Two small servo motors drive a welding robot's wrist gearbox. This piece carries them, closes the gearbox's rear, and is clamped between gearbox and forearm.

Datum: the forearm's axis, on the gearbox's rear face (x, y in mm).
- Gear shafts at (-26, -87.5) and (16, -89). Each motor's axis must be 23.4 mm from its shaft; the gearbox has pinion rooms at (-21, -64.6) and (21, -66.1).
- Motors: 40 mm square, pilot Ø30, four M4 screws on Ø46, flange 5 mm thick. Their pinions, Ø16.2, go through into the gearbox.
- M5 screws pass at (-5, -101), (38.5, -97), (-41.5, -38) and (41.5, -38); Ø4 dowels at (-20, -36) and (14, -36), the second a diamond pin relieved toward the first.
- Room: 100 × 90 mm.
- The gear pairs have 0.14 mm of backlash to cover all errors.
- 800 a year, 0.64 N m per motor.

Everything here depends on where the two pilots lie, because their distance from the shafts sets the gear mesh. So pilots, dowel holes and outline are milled in one set-up from flat bar. The grip is faced off afterwards. A casting would need the same cuts and a pattern as well.

The plate is 94 × 86 mm, with 12 mm corners. It is 8 mm thick, twice the diameter of the M4 screws. M4 × 12 screws use 7 mm of it, and that is enough: tightened to 3 N m, each pulls with about 3 / (0.2 × 0.004) = 3,750 N, while its thread in 6061-T6 strips at about 50 mm² × 207 N/mm² = 10 kN.

The pilots are bored right through at Ø30.04. The pinions, at Ø16.2, then pass with the motors, so each motor can be fitted with its pinion already on. The motors' axes are 42 mm apart. That leaves 2 mm between their bodies and 12 mm of metal between the bores.

The M5 holes have clearance, and the two reamed Ø4 holes alone locate the plate.

CAD program (build123d, mm):

```python
"""Wrist motor plate. The motors sit on z = 0; the gearbox's rear face, the brief's datum, lies at z = 8."""

import math
from typing import NamedTuple
from build123d import *

PITCH = {3: 0.5, 4: 0.7, 5: 0.8, 6: 1, 8: 1.25, 10: 1.5, 12: 1.75, 16: 2, 28: 1}  # ISO 261: coarse, and fine for M28
CLEAR = {3: 3.4, 4: 4.5, 5: 5.5, 6: 6.6, 8: 9, 10: 11, 12: 13.5, 16: 18}  # ISO 273
SINK = {3: 6, 4: 8, 5: 10, 6: 11, 8: 15, 10: 18, 12: 20, 16: 34}
LEAD_IN = 0.5
PLAY = 0.04
RAMP_LENGTH, RAMP_ANGLE = 2, 20  # ISO 3601, DIN 3760: an O-ring's way into its bore, and a lip's way onto its track
WAYS = {"+X": (0, 90, 0), "-X": (0, -90, 0), "+Y": (-90, 0, 0), "-Y": (90, 0, 0), "+Z": (0, 0, 0), "-Z": (180, 0, 0)}
FLIP = Rot(180, 0, 0)


def facing(way, x=0, y=0, z=0):
    """A place on a face that looks along way."""
    return Pos(x, y, z) * Rot(*WAYS[way])


def side(out, x=0, z=0):
    """A place that looks along -Y, so far out from the x-z plane."""
    return facing("-Y", x, -out, z)


def up(height):
    return Pos(0, 0, height)


def polar(radius, angle):
    return radius * math.cos(math.radians(angle)), radius * math.sin(math.radians(angle))


def spots(place, points):
    return [place * Pos(p[0], p[1]) for p in points]


def bolt_circle(place, d, count, start=0):
    return spots(place, [polar(d / 2, start + 360 * k / count) for k in range(count)])


def corners(x0, y0, x1, y1, radius=0):
    return [(x0, y0, radius), (x1, y0, radius), (x1, y1, radius), (x0, y1, radius)]


class Holes(NamedTuple):
    """Like holes, each going down from its place. sink: diameter and height of a counterbore above the place; point: the drill's cone, in diameters."""
    places: list
    d: float
    depth: float
    kind: str = "drilled"
    blind: bool = False
    sink: tuple = ()
    point: float = 0.18

    @property
    def drill(self):
        return {"drilled": self.d, "reamed": round(self.d - 0.2, 1)}.get(self.kind) or self.d - PITCH[self.d]

    @property
    def drill_depth(self):
        return self.depth + (2 * PITCH[self.d] if self.kind == "tapped" else 1)


class Bore(NamedTuple):
    """A round seat going down from its place, opened from a cored hole. It is finished to size if it has a lead-in, or is fine."""
    place: Location
    d: float
    depth: float
    cored: float = 0
    lead_in: float = 0
    fine: bool = False


class Ramp(NamedTuple):
    """The slim cone at the mouth of a bore that an O-ring enters."""
    place: Location
    d: float


class Land(NamedTuple):
    """A round face at its place, cleared of the stock above it. With a spigot, inner is the spigot's diameter."""
    place: Location
    inner: float
    outer: float
    stock: float
    spigot: float = 0


class Flat(NamedTuple):
    """An oblong face or pocket floor at its place, cleared of the stock above it."""
    place: Location
    x0: float
    y0: float
    x1: float
    y1: float
    stock: float
    radius: float = 11


class BackFace(NamedTuple):
    """A seat that looks away from its place's z axis, and is faced through the bore in its middle."""
    place: Location
    d: float
    stock: float


class Gear(NamedTuple):
    """backlash comes off each tooth. A pair's sum covers the bands on its centres and the quench, as the flanks are hobbed and not ground"""
    module: float
    teeth: int
    width: float
    bore: float
    backlash: float
    hub: tuple = ()


class Hypoid(NamedTuple):
    """A lapped set: teeth of pinion and ring, the offset (negative for a left hand), the pinion's diameter and axial pitch, the working depth, and the ring's toothed radii."""
    starts: int
    teeth: int
    offset: float
    d: float
    pitch: float
    depth: float
    radii: tuple

    @property
    def rise(self):
        """From the tips of the ring's teeth to the pinion's axis."""
        return self.d / 2 - self.depth

    def half_tooth(self, radius):
        """Half the thickness of the pinion's tooth, in pitches."""
        return 0.13 + (self.d / 2 - radius) * math.tan(math.radians(20)) / self.pitch


class Motor(NamedTuple):
    frame: float
    length: float
    flange: float
    pilot: float
    circle: float
    screw: int
    shaft: float
    reach: float
    seat: float
    sockets: str
    power_extra: float = 0  # by which its power socket is wider than its encoder socket

    @property
    def tip(self):
        """From the flange to the end of the shaft."""
        return self.reach - END_GAP


def clearance(places, size, depth, sunk=0):
    return Holes(places, CLEAR[size], depth, sink=(SINK[size], sunk) if sunk else ())


def tapped(places, size, depth, blind=True, sink=()):
    return Holes(places, size, depth, "tapped", blind, sink)


def reamed(places, d, depth, blind=True):
    return Holes(places, d, depth, "reamed", blind)


def centres(a, b):
    return a.module * (a.teeth + b.teeth) / 2


WRIST_MOTOR = Motor(40, 134, 5, 30, 46, 4, 8, 27, 12, "rear")
END_GAP = 0.5
WRIST_PINION, WRIST_WHEEL = Gear(0.6, 25, 12, 8, 0.06), Gear(0.6, 53, 10, 10, 0.08, (17, 14))
J5_OFFSET = 26
J6_OFFSET = 16
J5_HYPOID, J6_HYPOID = Hypoid(2, 69, -J5_OFFSET, 12, 2.85, 1.5, (35.5, 44)), Hypoid(3, 41, J6_OFFSET, 10.6, 3.5, 1.1, (21, 30))  # leads of 10 and 19 degrees: both drive back
OUTER_WRIST_SCREWS, INNER_WRIST_SCREWS, WRIST_DOWELS = [((J6_OFFSET - J5_OFFSET) / 2, -101), (38.5, -97)], [(-41.5, -38), (41.5, -38)], [(-20, -36), (14, -36)]
PLATE_THICK = 8
ROOT_INNER = 24
ROOT_OUTLINE = corners(-47, -110, 47, -ROOT_INNER, 12)
J5_SHAFT_OUT, J6_SHAFT_OUT = 87.5, 89  # the J6 pinion passes over the teeth of the J5 ring
MOTOR_OFFSET = 21
SHAFTS = [Pos(J5_HYPOID.offset, -J5_SHAFT_OUT), Pos(J6_HYPOID.offset, -J6_SHAFT_OUT)]  # on the gearbox's rear face
WRIST_MOTORS = [Pos(x, math.sqrt(centres(WRIST_PINION, WRIST_WHEEL) ** 2 - (x - shaft.position.X) ** 2) + shaft.position.Y) for shaft, x in zip(SHAFTS, (-MOTOR_OFFSET, MOTOR_OFFSET))]
MOTOR_PLATE_CUTS = {
    **{f"J{5 + k} motor pilot": Bore(p * FLIP, WRIST_MOTOR.pilot + PLAY, PLATE_THICK + 0.5, 0, LEAD_IN) for k, p in enumerate(WRIST_MOTORS)},
    "motor threads": tapped([s for p in WRIST_MOTORS for s in bolt_circle(p * FLIP, WRIST_MOTOR.circle, 4, 45)], WRIST_MOTOR.screw, PLATE_THICK, False),
    "screw holes": clearance([p * FLIP for p in spots(up(0), OUTER_WRIST_SCREWS + INNER_WRIST_SCREWS)], 5, PLATE_THICK),
    "dowel holes": reamed([p * FLIP for p in spots(up(0), WRIST_DOWELS)], 4, PLATE_THICK, False),
}


def outline(points, place=up(0)):
    """A face from corners (x, y, radius)."""
    face = Face(Wire.make_polygon([(x, y, 0) for x, y, _ in points]))
    for x, y, radius in points:
        if radius:
            face = face.fillet_2d(radius, [face.vertices().sort_by_distance((x, y, 0))[0]])
    return place * (face if face.normal_at().Z > 0 else -face)


def disc(d, place=up(0)):
    return place * Face(Wire.make_circle(d / 2))


def chamfered(profile):
    """The corners (radius, z, rounding) of a turned profile of (diameter, z, chamfer); a negative chamfer is a rounding."""
    points, result = [Vector(p[0] / 2, p[1]) for p in profile], []
    for k, (point, given) in enumerate(zip(points, profile)):
        near, edge = (points[k - 1], points[(k + 1) % len(points)]), sum(given[2:])
        result += [tuple(point + (n - point).normalized() * edge) for n in near] if edge > 0 else [(point.X, point.Y, -edge)]
    return result


def turn(profile, place=up(0), mode=Mode.ADD):
    """Revolves a profile about the z axis of a place."""
    return revolve(outline(chamfered(profile), place * side(0)), Axis.Z.located(place), mode=mode)


def rod(d, z0, z1, bore=0):
    return [(bore, z0), (d, z0), (d, z1), (bore, z1)]


def removed_by(cut):
    """The solids that a machined feature takes away."""
    if isinstance(cut, Flat):
        return [extrude(outline(corners(*cut[1:5], cut.radius), cut.place), cut.stock, mode=Mode.PRIVATE)]
    if isinstance(cut, BackFace):
        return [turn(rod(cut.d, -cut.stock, 0), cut.place, Mode.PRIVATE)]
    if isinstance(cut, Ramp):
        return [turn([(0, -RAMP_LENGTH), (cut.d, -RAMP_LENGTH), (cut.d + 2 * RAMP_LENGTH * math.tan(math.radians(RAMP_ANGLE)), 0), (0, 0)], cut.place, Mode.PRIVATE)]
    if isinstance(cut, Land):
        profile = rod(cut.outer, 0, cut.stock, cut.inner)
        if cut.spigot:
            profile[3:] = [(cut.inner - 2 * LEAD_IN, cut.spigot), (cut.inner, cut.spigot - LEAD_IN)]
        return [turn(profile, cut.place, Mode.PRIVATE)]
    if isinstance(cut, Bore):
        mouth = [(cut.d, -cut.lead_in), (cut.d + 2 * cut.lead_in, 0)] if cut.lead_in else [(cut.d, 0)]
        return [turn([(0, -cut.depth), (cut.d, -cut.depth), *mouth, (0, 0)], cut.place, Mode.PRIVATE)]
    end = [(0, -cut.depth - 0.5), (cut.d, -cut.depth - 0.5)]
    if cut.blind:
        end = [(0, -cut.drill_depth - cut.point * cut.drill), (cut.drill, -cut.drill_depth), (cut.drill, -cut.depth), (cut.d, -cut.depth)]
    mouth = [(cut.sink[0], 0), cut.sink, (0, cut.sink[1])] if cut.sink else [(0, 0)]
    return [turn([*end, (cut.d, 0), *mouth], place, Mode.PRIVATE) for place in cut.places]


def machine(*cuts):
    """Takes faces, bores and holes out of the piece that is being built."""
    if cuts:
        add([solid for cut in cuts for solid in removed_by(cut)], mode=Mode.SUBTRACT)


points = ROOT_OUTLINE
thick = PLATE_THICK
holes = ()
windows = ()
cuts = MOTOR_PLATE_CUTS.values()

with BuildPart() as piece:
    extrude(outline(points), thick)
    for opening in [*(disc(d, Pos(x, y)) for x, y, d in holes), *map(outline, windows)]:
        extrude(opening, thick, mode=Mode.SUBTRACT)
    machine(*cuts)

result = piece.part
```
